Design the outer hand of a toddler's passive left prosthesis, 300 a year. It must look real, take a 70 N lean and hold a 50 g toy, 10 to 40 mm thick, opening with under 15 N. Limits: 80 mm long, 55 mm across the knuckles.

Its flat base, the datum, faces a round 38 mm wrist unit. A primed metal socket sits inside, square and central, its mouth 0.5 mm in. From there: a 19 mm barrel, 19 mm long, with 2.5 mm end chamfer; a 25 mm flange from 12 to 14 mm; six even 3 mm ribs, one toward the hand's back, out to 25 mm, from 2 to 12 mm, with 2.5 mm root radii. At 2 and 14 mm: 0.5 mm roots, 0.4 mm edges. It twists with 0.5 N m, rarely 4.

Expect chewing, washing, boiling, frost and 1 m drops. The socket mustn't touch that unit.

Grip, chewing and washing point to one solid piece that is its own spring. I cast it in addition-cured silicone rubber of about 50 Shore A, round the socket, which is primed for silicone. Polyurethane would resist teeth better, but boiling water breaks it down; so the silicone must be a high-tear grade. Casting suits 300 a year and a palm 40 mm thick, which would hold up an injection machine for many minutes while it cures.

Thumb and fingers are moulded closed. The four fingers are joined for most of their length, so they bend together; I estimate 0.2 to 0.25 N per millimetre, so 2 N on a 10 mm handle and up to 10 N at 40 mm.

The hand is 70 mm long on a 37 mm base, with about 5 mm of rubber round the flange. A 23 mm recess, 0.5 mm deep, surrounds the socket's mouth, so the rubber lands first. The cavity copies the flange and ribs, which hold at 0.5 N m if the bond fails.

Nails and 0.25 mm wrinkles are moulded in. Grooves under the finger arch are partly filled so that the mould draws.

CAD program (CadQuery, mm):

```python
"""Hand body.

It is drawn standing on its base, with the base's centre at the origin, z toward the fingers, +x the back of the hand and +y the thumb's side.
The result is then tilted about that centre, by -35 degrees about y and then -5 about x, so its base is not level.
"""

import math
import cadquery as cq

PITCH = 1.27
STUD_OUT = 8  # the socket turns on a threaded stud, which reaches this far past the hand's base into the wrist unit
WRIST_TURN = 180  # each way
END_PLAY = PITCH * WRIST_TURN / 360  # between the stud's tip and the socket's floor
STUD_LENGTH = 25.4
RECESS_D, RECESS_DEPTH = 23, 0.5
SOCKET_Z = STUD_OUT + RECESS_DEPTH
BORE_DEPTH = STUD_LENGTH - SOCKET_Z + END_PLAY
BARREL_D, FLOOR_T = 19, 1.5
FLANGE_D, FLANGE_AT, FLANGE_T = 25, 12, 2  # low enough to leave 5 of elastomer under the palm
RIBS, RIB_T, RIB_FILLET, NECK = 6, 3, 2.5, 2
CROWN_CHAMFER = 2.5
EDGE_BREAK = 0.4
FLANGE_FILLET = 0.5
SOCKET_LENGTH = BORE_DEPTH + FLOOR_T
BASE_D, RIM_R = 37, 0.5  # the base meets a child's wrist unit of 38
WAIST_D, WAIST_Z = 36.6, 7
PALM = [
    [(17.5, 0, 14), (15, 10.5, 14), (6.5, 17.5, 13.5), (-6.5, 17.5, 14), (-16, 10.5, 12.5),
     (-18.5, 0.5, 13.5), (-13.5, -10.5, 14), (-4.5, -18, 14), (5.5, -18, 13), (14, -10, 12)],
    [(19.5, 0, 20), (17, 10.5, 20), (9.5, 19, 19.5), (-10, 19.5, 19.5), (-21, 10, 17),
     (-20, -1, 21), (-12, -15, 22), (-1.5, -20, 21.5), (7.5, -19, 19), (16.5, -10.5, 18.5)],
    [(20.5, 0, 25.5), (20, 5.5, 25.5), (19, 11, 25.5), (16, 15, 25.5), (10, 19, 25.5),
     (1.5, 21.5, 25), (-13.5, 20, 24.5), (-19.5, 16.5, 24.5), (-22, 9.5, 24.5), (-20, 2.5, 26),
     (-14.5, -1, 26.5), (-5.5, -3.5, 25), (-4.5, -6, 24), (-4, -11, 24.5), (-1, -17, 25.5),
     (2, -20.5, 26), (9, -22, 26), (15, -16.5, 25.5), (17.5, -11, 25.5), (19, -5, 25.5)],
]
DIGITS = {
    "index": [(10.5, 15.5, 28.5, 11, 17, 0), (12, 17.5, 36, 11.5, 16, 0), (15, 18.5, 42.5, 12, 17, 0), (12, 18, 51, 12, 13, 0),
              (8, 18, 58.5, 11.5, 11.5, 0), (2, 18, 63, 11, 10.5, 0), (-3.5, 18, 65, 10.5, 10, 5), (-9.5, 18, 65, 10.5, 9, 10),
              (-14.5, 18, 64, 9.5, 7, 15), (-17.5, 18, 64, 6, 4, 15)],
    "middle": [(12.5, 5, 27.5, 11, 16.5, 0), (13.5, 6, 35, 11, 15.5, 0), (15, 6.5, 41.5, 11, 16.5, 0), (11.5, 6, 51.5, 11, 13.5, 0),
               (7, 6, 59, 11, 12.5, 0), (0, 6, 62.5, 11, 11, 5), (-5.5, 6, 64.5, 11, 10.5, 10), (-11, 6, 64, 11.5, 10.5, 15),
               (-15.5, 6, 63, 10, 8, 15), (-18, 6.5, 63.5, 6, 4.5, 15)],
    "ring": [(13, -5, 29.5, 10, 14, 0), (14.5, -5, 35.5, 10.5, 12.5, 0), (15.5, -5, 40.5, 10.5, 13, 0), (12.5, -5.5, 48, 10.5, 12, 0),
             (8.5, -6, 53.5, 10.5, 10.5, 0), (3, -6.5, 57, 10.5, 9, 5), (-2, -7, 59, 10, 8.5, 5), (-6.5, -7, 59.5, 10, 8.5, 5),
             (-10, -7, 60, 9, 7, 10), (-12.5, -7, 61, 5.5, 4, 10)],
    "little": [(9.5, -15.5, 30.5, 11.5, 12.5, 5), (11, -16.5, 35.5, 11.5, 10, 5), (12, -17, 40, 11.5, 9, 5), (10.5, -17, 45, 10.5, 8, 5),
               (7.5, -17, 50, 9, 7, 5), (2.5, -17.5, 53, 8.5, 6.5, 5), (-2, -17.5, 54, 8.5, 7, 5), (-5.5, -17.5, 54.5, 8, 6, 10),
               (-8, -17.5, 55.5, 5, 3.5, 10)],
    "thumb": [(-16, 12, 29, 20.5, 19.5, -5), (-19.5, 13, 35.5, 16, 16, -10), (-20, 13, 42.5, 13.5, 13, -15), (-20.5, 13.5, 47, 13, 11, -15),
              (-19.5, 13.5, 50.5, 13, 11, -15), (-18, 13, 55, 12.5, 11, -15), (-18, 12, 59.5, 11.5, 9, -15), (-19.5, 11.5, 61.5, 7, 5, -15)],
}
JOINED = {("index", "middle"): 7, ("middle", "ring"): 7, ("ring", "little"): 6}  # neighbours are one up to this section
FINGER_HALF = [(1, 0.25), (0.75, 0.9), (0, 1.05), (-0.75, 0.9), (-1, 0.25)]
PALM_HALF = [(1, 1), (0.5, 1), (0, 1), (-0.5, 1), (-1, 1)]
EDGE_HALF = [(1, 0.35), (0.6, 0.9), (0, 1), (-0.6, 0.9), (-1, 0.35)]
THUMB_HALF = [(math.cos((k + 0.5) * math.pi / 7), math.sin((k + 0.5) * math.pi / 7)) for k in range(7)]
FINGER_GROOVES = {1: (0, 0, 0.4, 0.95), -1: (0, 0.1, 0.8, 1.2, 1.15, 1.1)}
GROOVE_FILL = {("index", "middle"): {4: 0.6, 5: 0.9, 6: 1, 7: 0.7}, ("middle", "ring"): {5: 0.6, 6: 0.8, 7: 0.5}, ("ring", "little"): {5: 0.7, 6: 0.6}}
FAIRING_PASSES = 8
NAILS = {
    "thumb": ((-24, 12, 54), (-21, 11.5, 62), 6),
    "index": ((-10.5, 17, 69), (-17.5, 17.5, 65.5), 6),
    "middle": ((-11.5, 4, 68.5), (-18.5, 5.5, 64.5), 6.5),
    "ring": ((-6, -8.5, 63.5), (-13, -8, 61.5), 5.5),
    "little": ((-2, -19, 57.5), (-8.5, -18.5, 56), 4.5),
}
NAIL_RINGS = [(1.3, 1), (1.2, 0.3), (1.05, -0.5), (0.85, -0.3), (0.45, -0.2)]
NAIL_TILT = 0.5
WRINKLES = [
    ([(-24.5, 9.5, 48), (-25.5, 13.5, 49), (-24, 18, 49.5)], (0, 0, -1.5), 3),
    ([(-3.5, 14, 68.5), (-4.5, 17.5, 69.5), (-4, 21, 69)], (2, 0, 0), 3),
    ([(-6.5, 1.5, 67), (-8, 5.5, 69.5), (-7.5, 9, 69)], (2, 0, 0), 3),
    ([(-1.5, -11, 61), (-3, -7.5, 63), (-2.5, -4, 62.5)], (2, 0, 0), 2),
    ([(2, -21, 54.5), (0.5, -18.5, 56.5), (1, -15.5, 56.5)], (2, 0, -0.5), 2),
    ([(7.5, 14.5, 64), (7, 18, 65.5), (7.5, 21.5, 64)], (1.5, 0, -1), 2),
    ([(6, 1.5, 63.5), (4.5, 5.5, 66.5), (5, 9, 65.5)], (1.5, 0, -1), 3),
    ([(7.5, -10.5, 57.5), (6.5, -6.5, 60), (7, -3.5, 59.5)], (1.5, 0, -0.5), 2),
    ([(8, -20.5, 52), (7.5, -18, 54), (8, -15.5, 53.5)], (1.5, 0, -1), 1),
]
WRINKLE_W, WRINKLE_DEPTH = 1.2, 0.25
CREASES = [
    ([(0, 10, 32.5), (-2, 6.5, 31.5), (-4, 2.5, 29.5), (-6, 0.5, 27.5), (-10, -2, 24.5)], 2.4, 0.6),
    ([(3, 11, 33.5), (2, 7, 32), (0.5, 1.5, 29.5), (-4, -6.5, 25.5)], 1.8, 0.5),
    ([(5.5, 12, 36.5), (5.5, 6.5, 35), (6, 0.5, 33), (4.5, -9.5, 31.5)], 2, 0.45),
    ([(7.5, 21, 44), (6.5, 18, 44), (7, 15.5, 44)], 1.4, 0.3),
    ([(-19, 7.5, 47), (-16, 9.5, 47), (-15, 12.5, 47), (-16, 16.5, 47), (-18.5, 19, 47)], 1.6, 0.4),
    ([(-2, -16, 50.5), (-2, -19.5, 51), (-0.5, -21, 52)], 1.4, 0.25),
    ([(4, -16, 48), (4, -19, 48), (6, -21, 48)], 1.4, 0.3),
    # The side folds of the nails run on toward the fingertips
    ([(-11.5, 15, 68), (-14.5, 15, 66.5), (-16.5, 15, 65), (-17.5, 16, 64.5)], 1, 0.15),
    ([(-12, 2, 67), (-14.5, 2.5, 65.5), (-16, 2.5, 64.5), (-17.5, 3, 63.5)], 1, 0.15),
    ([(-6.5, -10, 63), (-9, -10.5, 61.5), (-11, -10, 61), (-12.5, -9, 60)], 1, 0.15),
]
SEAMS = [
    [(-19, 8.5, 61), (-20.5, 7.5, 54), (-21.5, 7, 44.5), (-22, 6.5, 39.5), (-20, 3, 28.5), (-18.5, 0, 20), (-18.5, -1, 10), (-18.5, -1, 1.5)],
    [(6, 15.5, 50.5), (7.5, 14.5, 46), (7.5, 14, 42.5), (7, 14, 39.5), (5.5, 13.5, 36.5), (3, 13, 34), (0, 12.5, 33), (-5, 12.5, 33)],
    [(-18.5, 6.5, 63), (-17, 3.5, 62), (-15.5, 1.5, 62), (-13, 0.5, 62), (-8.5, -1, 62.5)],
    [(-16.5, 21, 64), (-18, 18.5, 64), (-17.5, 16, 63.5), (-14.5, 13.5, 63.5)],
]
SEAM_W, SEAM_H = 0.5, 0.1
PINCH_SLOPE, KNUCKLE_SLOPE = 35, 5
TILT = cq.Location((0, 0, 0), (1, 0, 0), -KNUCKLE_SLOPE) * cq.Location((0, 0, 0), (0, 1, 0), -PINCH_SLOPE)


def section(name, k):
    """The corners round section k of a digit: over its +x side from +y to -y, and back."""
    rows = DIGITS[name]
    j = min(k, len(rows) - 3)
    along = (cq.Vector(*rows[j + 1][:3]) - cq.Vector(*rows[max(j - 1, 0)][:3])).normalized()
    *middle, width, thickness, roll = rows[k]
    plane = cq.Plane(cq.Vector(*middle), along.cross(cq.Vector(0, 1, 0).cross(along)), along)
    plane = plane.rotated((0, 0, -roll))
    outline = []
    for side, grooves in FINGER_GROOVES.items():
        if name == "thumb":
            half = THUMB_HALF
        else:
            formed, outer = grooves[k] if k < len(grooves) else 1, {"index": side, "little": -side}.get(name, 0)
            plain = [edge if palm[0] * outer > 0 else palm for palm, edge in zip(PALM_HALF, EDGE_HALF)]
            half = [[a + (b - a) * formed for a, b in zip(p, q)] for p, q in zip(plain, FINGER_HALF)]
        outline += [(side * u * width / 2, -side * v * thickness / 2) for u, v in half]
    return [plane.toWorldCoords((u, v)) for u, v in outline], along


def band(first, second):
    """Quads between two closed rings of corners."""
    return [(first[i - 1], first[i], second[i], second[i - 1]) for i in range(len(first))]


def digit_cage():
    """Corners and quads of the five digits: tubes with domed tips, the fingers joined side by side, the thumb tied on by its web."""
    corners, quads = {}, []
    shared = {(b, k, i): (a, k, j) for (a, b), last in JOINED.items() for k in range(last + 1) for i, j in ((0, 4), (9, 5))}
    for name, rows in DIGITS.items():
        rings = []
        for k in range(len(rows)):
            points, along = section(name, k)
            rings.append([shared.get((name, k, i), (name, k, i)) for i in range(len(points))])
            for key, point in zip(rings[-1], points):
                corners[key] = (corners.get(key, point) + point) / 2
        for lower, upper in zip(rings, rings[1:]):
            quads += band(upper, lower)
        tip, n = rings[-1], len(rings[-1]) // 2
        inside = [[(name, len(rows), j, i) for i in range(1, n - 3)] for j in (1, 2)]
        dome = [tip[1:n - 1], [tip[0], *inside[0], tip[n - 1]], [tip[-1], *inside[1], tip[n]], tip[-2:n:-1]]
        for j in (1, 2):
            for i in range(1, n - 3):
                near, far = corners[dome[0][i]], corners[dome[3][i]]
                corners[dome[j][i]] = near + (far - near) * (j / 3) + along * (rows[-1][4] / 6)
        for lower, upper in zip(dome, dome[1:]):
            quads += band(upper, lower)[1:]
    for (a, b), shares in GROOVE_FILL.items():
        for k, share in shares.items():
            first, last = corners[a, k, 7], corners[b, k, 7]
            for i, key in enumerate(((a, k, 6), (a, k, 5), (b, k, 8)), 1):
                corners[key] += (first + (last - first) * (i / 4) - corners[key]) * share
    times = {}
    for quad in quads:
        times[frozenset(quad)] = times.get(frozenset(quad), 0) + 1
    web = band([("thumb", 0, i) for i in range(1, 7)], [("index", 0, i) for i in (8, 7, 6, 5)] + [("middle", 0, i) for i in (8, 7)])[1:]
    return corners, [quad for quad in quads if times[frozenset(quad)] == 1] + web


def open_rim(quads):
    """Each corner on the open end of a cage, with the next one."""
    sides = {(quad[i - 1], quad[i]) for quad in quads for i in range(4)}
    return {a: b for a, b in sides if (b, a) not in sides}


def refined(points, count):
    """A closed section with points put in halfway along its curve, until it has count."""
    while (n := len(points)) < count:
        points = [p for i in range(n) for p in (points[i], (points[i] + points[(i + 1) % n]) * (9 / 16) - (points[i - 1] + points[(i + 2) % n]) / 16)]
    return points


def hand_cage():
    """The digits' cage, carried down through the palm's sections to the rim of the base, and faired where they meet."""
    corners, quads = digit_cage()
    onward, upper = open_rim(quads), [("middle", 0, 4)]
    while len(upper) < len(onward):
        upper.append(onward[upper[-1]])
    count = len(upper)
    rings = [refined([cq.Vector(*p) for p in ring], count) for ring in reversed(PALM)]
    for d, z in ((WAIST_D, WAIST_Z), (BASE_D, 2 * RIM_R), (BASE_D, 0), (BASE_D - 2 * RIM_R, 0), (BASE_D - 4 * RIM_R, 0)):
        radius = d / 2 * 3 / (2 + math.cos(math.tau / count))  # the skin lies just inside its cage
        rings.append([cq.Vector(radius * math.cos(math.tau * i / count), radius * math.sin(math.tau * i / count), z) for i in range(count)])
    for k, ring in enumerate(rings):
        lower = [("palm", k, i) for i in range(count)]
        corners.update(zip(lower, ring))
        quads += band(lower, upper)
        upper = lower
    beside = {}
    for quad in quads:
        for i in range(4):
            beside.setdefault(quad[i], []).append(quad[i - 1])
    faired = [key for key in corners if key[1] < {"palm": len(PALM), "thumb": 1}.get(key[0], 2)]
    for _ in range(FAIRING_PASSES):
        sag = {key: mean(corners[other] for other in beside[key]) - point for key, point in corners.items()}
        for key in faired:
            corners[key] -= (mean(sag[other] for other in beside[key]) - sag[key]) / 4
    return corners, quads


def mean(points):
    points = list(points)
    return sum(points[1:], points[0]) / len(points)


def bezier_face(poles):
    """The bicubic face of 4 by 4 poles: a ruled face, raised to the full degree and bent to its poles."""
    face = cq.Face.makeRuledSurface(
        cq.Edge.makeBezier([row[0] for row in poles]),
        cq.Edge.makeBezier([row[3] for row in poles]),
    )
    surface = face._geomAdaptor()
    surface.IncreaseDegree(3, 3)
    for i, row in enumerate(poles, 1):
        for j, pole in enumerate(row, 1):
            surface.SetPole(i, j, pole.toPnt())
    return face.trim(0.0, 1.0, 0.0, 1.0)  # renews the edges


def smooth(corners, quads):
    """The subdivision surface of a cage: one bicubic face to a quad, but for those on an open rim."""
    rim, meet = open_rim(quads), {}
    for quad in quads:
        for key in quad:
            meet[key] = meet.get(key, 0) + 1
    inner, ahead, behind, around = {}, {}, {}, {}
    for quad in quads:
        for i, key in enumerate(quad):
            before, across, after = (corners[quad[i - j]] for j in (1, 2, 3))
            pole = (corners[key] * meet[key] + (before + after) * 2 + across) / (meet[key] + 5)
            inner[quad, key] = ahead[key, quad[i - 3]] = behind[key, quad[i - 1]] = pole
            around.setdefault(key, []).append(pole)
    side = lambda a, b: (ahead[a, b] + behind[a, b]) / 2
    faces = []
    for quad in quads:
        if not rim.keys() & set(quad):
            a, b, c, d = quad
            faces.append(bezier_face([
                [mean(around[a]), side(a, d), side(d, a), mean(around[d])],
                [side(a, b), inner[quad, a], inner[quad, d], side(d, c)],
                [side(b, a), inner[quad, b], inner[quad, c], side(c, d)],
                [mean(around[b]), side(b, c), side(c, b), mean(around[c])]]))
    return faces


# The hand's faces, each with its middle point
skin = [(face.positionAt(0.5, 0.5).toTuple(), face) for face in smooth(*hand_cage())]


def nearest_spot(face, point):
    """Where on a face, in its own u and v, it is nearest to a point: a search in ever smaller steps."""
    away = lambda uv: (face.positionAt(*uv) - point).Length
    best = min(((i / 4, j / 4) for i in range(5) for j in range(5)), key=away)
    step = 1 / 8
    while step > 1e-6:
        u, v = best
        tries = [(min(max(u + i * step, 0.0), 1.0), min(max(v + j * step, 0.0), 1.0)) for i in (0, -1, 1) for j in (0, -1, 1)]
        best = min(tries, key=away)
        if best == (u, v):
            step /= 2
    return best


def on_skin(point):
    """The nearest spot of the skin, and the way out of it there."""
    place = point.toTuple()
    near = sorted(skin, key=lambda patch: math.dist(patch[0], place))[:8]
    vertex = cq.Vertex.makeVertex(*place)
    face = min((face for _, face in near), key=lambda face: face.distance(vertex))
    out, spot = face.normalAt(*nearest_spot(face, point))
    return spot, out.normalized()


def sculpted_hand():
    """The skin, closed by the flat base."""
    shell = cq.Shell.makeShell([face for _, face in skin])
    rim = cq.Wire.assembleEdges([edge for edge in shell.Edges() if abs(edge.positionAt(0.5).z) < 1e-6])
    return cq.Solid.makeSolid(cq.Shell.makeShell([*shell.Faces(), cq.Face.makeFromWires(rim)]))


def nail_bed(root, edge, width):
    """What a nail takes out of the skin: a fold all round a low dome."""
    root, edge = cq.Vector(root), cq.Vector(edge)
    middle, out = on_skin((root + edge) / 2)
    along, across = (edge - root) / 2, out.cross(edge - root).normalized() * (width / 2)
    full = lambda v: math.copysign(abs(v) ** 0.8, v)
    outline = [(full(math.cos(math.tau * i / 12)), full(math.sin(math.tau * i / 12))) for i in range(12)]
    corners = {"over": middle + out * 2, "crown": middle + out * NAIL_RINGS[-1][1]}
    for k, (share, height) in enumerate(NAIL_RINGS):
        for i, (u, v) in enumerate(outline):
            spot, way = on_skin(middle + (along * u + across * v) * share)
            corners[k, i] = spot + way * (height - min(height, 0) * NAIL_TILT * u * share)
    rings = [[(k, i) for i in range(len(outline))] for k in range(len(NAIL_RINGS))]
    quads = [quad for outer, inner in zip(rings, rings[1:]) for quad in band(inner, outer)]
    for i in range(0, len(outline), 2):
        quads += [("over", rings[0][i - 2], rings[0][i - 1], rings[0][i]), ("crown", rings[-1][i], rings[-1][i - 1], rings[-1][i - 2])]
    return cq.Solid.makeSolid(cq.Shell.makeShell(smooth(corners, quads)))


def skin_line(points, width, height):
    """A line of V section that runs out at both ends: a crease below the skin (height under 0), or a seam above it."""
    path = cq.Edge.makeSpline([cq.Vector(p) for p in points])
    length = path.Length()
    steps, reach, sections = max(round(length / 1.5), 6), 1 + 0.3 / abs(height), []
    for i in range(steps + 1):
        spot, out = on_skin(path.positionAt(i / steps))
        aside = out.cross(path.tangentAt(i / steps)).normalized() * (width / 2 * reach)
        rise = min(1, 1.3 * math.sin(math.pi * i / steps) * max(length / 15, 1) - 0.3)
        apex = spot + out * (height * rise)
        foot = apex - out * (height * reach)
        sections.append(cq.Wire.makePolygon([apex, foot + aside, foot - aside], close=True))
    return cq.Solid.makeLoft(sections)


def socket_blank():
    """The outside of the socket."""
    barrel_r, flange_r, flange_top = BARREL_D / 2, FLANGE_D / 2, FLANGE_AT + FLANGE_T
    blank = (
        cq.Workplane("XZ")
        .moveTo(0, 0)
        .lineTo(barrel_r, 0)
        .lineTo(barrel_r, NECK - FLANGE_FILLET)
        .tangentArcPoint((barrel_r + FLANGE_FILLET, NECK), relative=False)
        .lineTo(flange_r - EDGE_BREAK, NECK)
        .lineTo(flange_r, NECK + EDGE_BREAK)
        .lineTo(flange_r, flange_top - EDGE_BREAK)
        .lineTo(flange_r - EDGE_BREAK, flange_top)
        .lineTo(barrel_r + FLANGE_FILLET, flange_top)
        .tangentArcPoint((barrel_r, flange_top + FLANGE_FILLET), relative=False)
        .lineTo(barrel_r, SOCKET_LENGTH - CROWN_CHAMFER)
        .lineTo(barrel_r - CROWN_CHAMFER, SOCKET_LENGTH)
        .lineTo(0, SOCKET_LENGTH)
        .close()
        .revolve(360, (0, 0, 0), (0, 1, 0))
    )
    ribs = (
        cq.Workplane("XY")
        .polarArray(FLANGE_D, 0, 360, RIBS)
        .box(2 * FLANGE_D, RIB_T, FLANGE_AT, centered=(True, True, False))
    )
    flutes = (
        cq.Workplane("XY")
        .circle(FLANGE_D)
        .circle(barrel_r)
        .extrude(FLANGE_AT)
        .cut(ribs)
        .edges("|Z")
        .filter(lambda e: math.hypot(e.Center().x, e.Center().y) < flange_r)
        .fillet(RIB_FILLET)
    )
    return blank.cut(flutes)


def tilted(shapes):
    """Shapes drawn on the level base, tilted with it."""
    return cq.Workplane("XY").newObject([shape.moved(TILT) for shape in shapes])


def make_hand_body():
    wrinkles = [[cq.Vector(p) + cq.Vector(step) * k for p in points] for points, step, count in WRINKLES for k in range(count)]
    recess = cq.Workplane("XY").circle(RECESS_D / 2).extrude(RECESS_DEPTH)
    socket = socket_blank().translate((0, 0, RECESS_DEPTH))
    return (
        tilted([sculpted_hand()])
        .cut(tilted([nail_bed(*nail) for nail in NAILS.values()]))
        .cut(tilted([skin_line(points, WRINKLE_W, -WRINKLE_DEPTH) for points in wrinkles]))
        .cut(tilted([skin_line(points, width, -depth) for points, width, depth in CREASES]))
        .union(tilted([skin_line(points, SEAM_W, SEAM_H) for points in SEAMS]))
        .cut(tilted(recess.vals()))
        .cut(tilted(socket.vals()))
    )


result = make_hand_body()
```
